A hand-held dial gauge for rubber hardness has an open-backed round case. The cover closes it against talc and rubber dust, and comes off for service.

- The case's back is a flat ring, 54.4 mm across up to its edge chamfer, and about 50 mm inside.
- It has four M2 tapped holes, 5.5 mm deep, on a 23 mm radius at 45°, 135°, 225° and 315°.
- Screws are M2 x 5 with heads 4 mm wide.
- Screw heads inside the case end 0.6 mm short of its back face and must not be touched.
- Cover and screws together may stand at most 7 mm behind the case.
- The user's hand closes round the case and may press on the cover's middle with 12.5 N.
- We need 8,000 a year, for indoor use without liquids.

Nothing inside reaches past the case's back face, so a flat disc is enough and needs no forming. I stamp it from 304 stainless sheet, which stands handling without a coating.

The thickness is 0.8 mm. With 12.5 N on its middle the disc bends about 0.55 x 12.5 x 25² / (193,000 x 0.8³) = 0.04 mm, far less than the 0.6 mm to the screw heads behind it. An M2 x 5 screw still has 4.2 mm of thread in the case.

The disc is 54.4 mm across, as wide as the flat it lies on, so no edge overhangs the case's chamfer to catch the hand. The four holes are 2.4 mm, which gives the M2 screws 0.4 mm of play for errors of position. Each hole keeps 3 mm of metal to the rim, well over the sheet's thickness, so punching does not bulge the edge.

The model, in build123d:

```python
"""Back cover."""

from math import cos, radians, sin
from build123d import *

EDGE = 0.3
SCREW_HOLE = 2.4
CASE_D = 55
LUG_R = 23
COVER_ANGLES = (45, 135, 225, 315)
COVER_D, COVER_T = CASE_D - 2 * EDGE, 0.8


def polar(r, angle):
    return (r * cos(radians(angle)), r * sin(radians(angle)))


def lugs(angles):
    return [polar(LUG_R, a) for a in angles]


with BuildPart() as cover:
    with BuildSketch():
        Circle(COVER_D / 2)
        with Locations(lugs(COVER_ANGLES)):
            Circle(SCREW_HOLE / 2, mode=Mode.SUBTRACT)
    extrude(amount=COVER_T)

result = cover.part
```
